Please design the hub of a drone's counter-clockwise propeller. Users press it down, turn it 60° and let go; it must not enter the clockwise motor's mount.

z = 0 is the motor's top face. The mount is 3.6 mm high, with an 8.3 mm opening down to a floor at z = 0.8, and three entries 2.3 mm wide to radius 6.2. Each leads under a roof at z = 2.2 to a notch with its ceiling at z = 2.7, at 90°, 210° and 330°. The clockwise mount's entries are 3.3 mm wide but end at radius 5.5. The 2.95 mm shaft ends at z = 7.9. A spring, 5.7 mm outside, pushes up with 5.5 N at z = 5.3.

Two blades with roots 2.4 mm thick and 4.4 mm holes swing 10 mm from the axis. Each pulls about 130 N outward and lifts 4 N. A riveted cap, 1.2 mm thick with a 5.2 mm centre hole, lies over them at z = 8.2. Its two 2 mm rivets pass through the middles of the blades' pivots. The torque is 0.14 N m at most. Quantity: 100,000 a year.

PA6-GF30 is light and strong enough here, and moulding gives lugs, posts and bores in one shot.

Three lugs, 2 mm wide and 1.2 mm thick, reach radius 6, so the clockwise mount's 5.5 mm entries refuse them. At rest they lie 0.5 mm deep in their notches. The torque puts 9 N on each lug's side, about 10 MPa.

The plate, 29 x 9 x 1.2 mm, starts at z = 4.4. Pressed down by 0.7 mm it still clears the mount by 0.1 mm; the shaft's tip then meets the end of the blind 3 mm bore and stops it. That bore also centres the hub. Below it the 8 mm spigot is hollow for the spring.

The blades turn on 4.2 mm posts, 2.6 mm high, which leaves their roots 0.2 mm of play. A pull of 130 N bears on a post with 13 MPa. A 5 mm peg keys the cap, which shares the blades' bending with the plate.

The model, in build123d:

```python
"""Propeller hub CCW."""

import math
from build123d import *

DRAFT = 1.0
BLADE_PIN = 10
HUB_Z, HUB_T, BLADE_ROOT_T = 4.4, 1.2, 2.4
PROP_SPRING = dict(wire=0.55, outer=5.7, active_coils=3, free_length=7.3, fitted_length=4.5)
UP = (Align.CENTER, Align.CENTER, Align.MIN)


def tan(degrees):
    return math.tan(math.radians(degrees))


def outline(corners, radii):
    """A closed flat wire through the corners, each rounded by its radius."""
    points = [Vector(*c) for c in corners]
    radii = radii if isinstance(radii, list) else [radii] * len(points)
    ways = [((a - p), (b - p)) for a, p, b in zip(points[-1:] + points, points, points[1:] + points[:1])]
    halves = [math.radians(a.get_angle(b)) / 2 for a, b in ways]
    wanted = [r / math.tan(h) for r, h in zip(radii, halves)]
    room = [min(1, 0.98 * b.length / max(t + u, 1e-9)) for (a, b), t, u in zip(ways, wanted, wanted[1:] + wanted[:1])]
    arcs = []
    for k, (p, (a, b), h) in enumerate(zip(points, ways, halves)):
        t, a, b = wanted[k] * min(room[k - 1], room[k]), a.normalized(), b.normalized()
        arcs.append((p + a * t, p + (a + b).normalized() * (t * (1 - math.sin(h)) / math.cos(h)) if t else None, p + b * t))
    edges = []
    for (start, middle, end), following in zip(arcs, arcs[1:] + arcs[:1]):
        if middle is not None:
            edges.append(Edge.make_three_point_arc(start, middle, end))
        edges.append(Edge.make_line(end, following[0]))
    return Wire(edges)


def oblong(width, length, x=0, y=0):
    return [(x + width / 2, y - length / 2), (x + width / 2, y + length / 2), (x - width / 2, y + length / 2), (x - width / 2, y - length / 2)]


def inset(corners, by):
    """The outline with each side moved inward, all by one distance or each by its own."""
    points = [Vector(*c) for c in corners]
    sides = [(b - a).normalized() for a, b in zip(points, points[1:] + points[:1])]
    turn = math.copysign(1, sum(a.cross(b).Z for a, b in zip(points, points[1:] + points[:1])))
    by = by if isinstance(by, list) else [by] * len(points)
    moved = []
    for k, p in enumerate(points):
        a, b = sides[k - 1], sides[k]
        q = p + (b * by[k - 1] - a * by[k]) * (turn / a.cross(b).Z)
        moved.append((q.X, q.Y))
    return moved


def hull(rows, radii, wall=0.0, ruled=False, at=Plane.XY):
    """A solid through rows (height, corners); with a wall, the room inside it, open at both ends."""
    wires = []
    for k, (height, corners) in enumerate(rows):
        own = radii[k] if isinstance(radii, tuple) else radii
        own = own if isinstance(own, list) else [own] * len(corners)
        if wall:
            (h0, before), (h1, after) = rows[max(k - 1, 0)], rows[min(k + 1, len(rows) - 1)]
            steps = []
            for i, corner in enumerate(corners):
                j = (i + 1) % len(corners)
                side = (Vector(*corners[j]) - Vector(*corner)).normalized()
                drift = (Vector(*after[i]) + Vector(*after[j]) - Vector(*before[i]) - Vector(*before[j])) / 2
                steps.append(wall * math.hypot(1, side.cross(drift).Z / (h1 - h0)))
            corners, own = inset(corners, steps), [r and max(r - wall, 0.3) for r in own]
        wires.append(outline([at.from_local_coords((x, y, height)) for x, y in corners], own))
    return Solid.make_loft(wires, ruled)


def prism(corners, radius, start, end, draft=DRAFT, at=Plane.XY):
    """An outline as drawn at start, run to end; a positive draft narrows it on the way."""
    step = abs(end - start) * tan(draft)
    radii = radius if isinstance(radius, list) else [radius] * len(corners)
    return hull([(start, corners), (end, inset(corners, step))], (radii, [r and max(r - step, 0.15) for r in radii]), ruled=True, at=at)


def post(x, y, d, start, end, draft=DRAFT, at=Plane.XY):
    """A round post or hole of diameter d at start, run to end; a positive draft narrows it on the way."""
    place = Plane(at.from_local_coords((x, y, start)), at.x_dir, at.z_dir * math.copysign(1, end - start))
    height = abs(end - start)
    return Solid.make_cone(d / 2, d / 2 - height * tan(draft), height, place) if draft else Solid.make_cylinder(d / 2, height, place)


def block(x, y, z):
    return Solid.make_box(abs(x[1] - x[0]), abs(y[1] - y[0]), abs(z[1] - z[0]), Plane((min(x), min(y), min(z))))


def cut(solids):
    add(solids, mode=Mode.SUBTRACT)


def common(a, b):
    return Compound(list((a & b).solids()))


HUB_PUSH = 0.7
MOUNT_FLOOR = 0.8
SPIGOT_D = 8
PEG_D = 5
SHAFT_BORE, LUG_Z, LUG_ANGLES = 3, (MOUNT_FLOOR + HUB_PUSH, 2.7), (90, 210, 330)
CW, CCW = 1, -1  # the way a propeller spins; its hub is turned the other way to lock it
LUGS = {CW: (3, 5.3), CCW: (2, 6)}  # width and radius: the one is too wide for the other's mount, and that too long for this
HUB_CAP_Z = HUB_Z + HUB_T + BLADE_ROOT_T + 0.2
SPRING_TOP = MOUNT_FLOOR + PROP_SPRING["fitted_length"]
BORE_END = HUB_CAP_Z + HUB_T - 0.8  # of the hub's blind bore, which the shaft's tip meets when the propeller is pressed down


def lug(hand, low, high, play=0.0):
    width, radius = LUGS[hand]
    return common(block((0, 9), (-(width + play) / 2, (width + play) / 2), (low, high)), post(0, 0, 2 * radius + 0.4 * bool(play), low, high, 0))


def hub_plate(start, end):
    return prism(oblong(2 * BLADE_PIN + 9, 9), 4.3, start, end, 2)


hand = CCW

with BuildPart() as hub:
    add([hub_plate(HUB_Z, HUB_Z + HUB_T), post(0, 0, SPIGOT_D, HUB_Z, LUG_Z[0], 0), post(0, 0, SPIGOT_D, HUB_Z, HUB_CAP_Z, 0)])
    add(post(0, 0, PEG_D, HUB_CAP_Z, HUB_CAP_Z + HUB_T, 0))  # keys the cap, which then shares a blade's bending
    add([Rot(0, 0, a) * lug(hand, *LUG_Z) for a in LUG_ANGLES])
    with Locations((0, 0, HUB_Z + HUB_T)), GridLocations(2 * BLADE_PIN, 0, 2, 1):
        Cylinder(2.1, HUB_CAP_Z - HUB_Z - HUB_T, align=UP)
        Hole(1.05)
    cut([post(0, 0, PROP_SPRING["outer"] + 0.25, SPRING_TOP, 0, -DRAFT), post(0, 0, SHAFT_BORE, SPRING_TOP, BORE_END, 0), post(0, 0, SHAFT_BORE + 0.6, SPRING_TOP, SPRING_TOP + 0.4, 45)])

result = hub.part
```
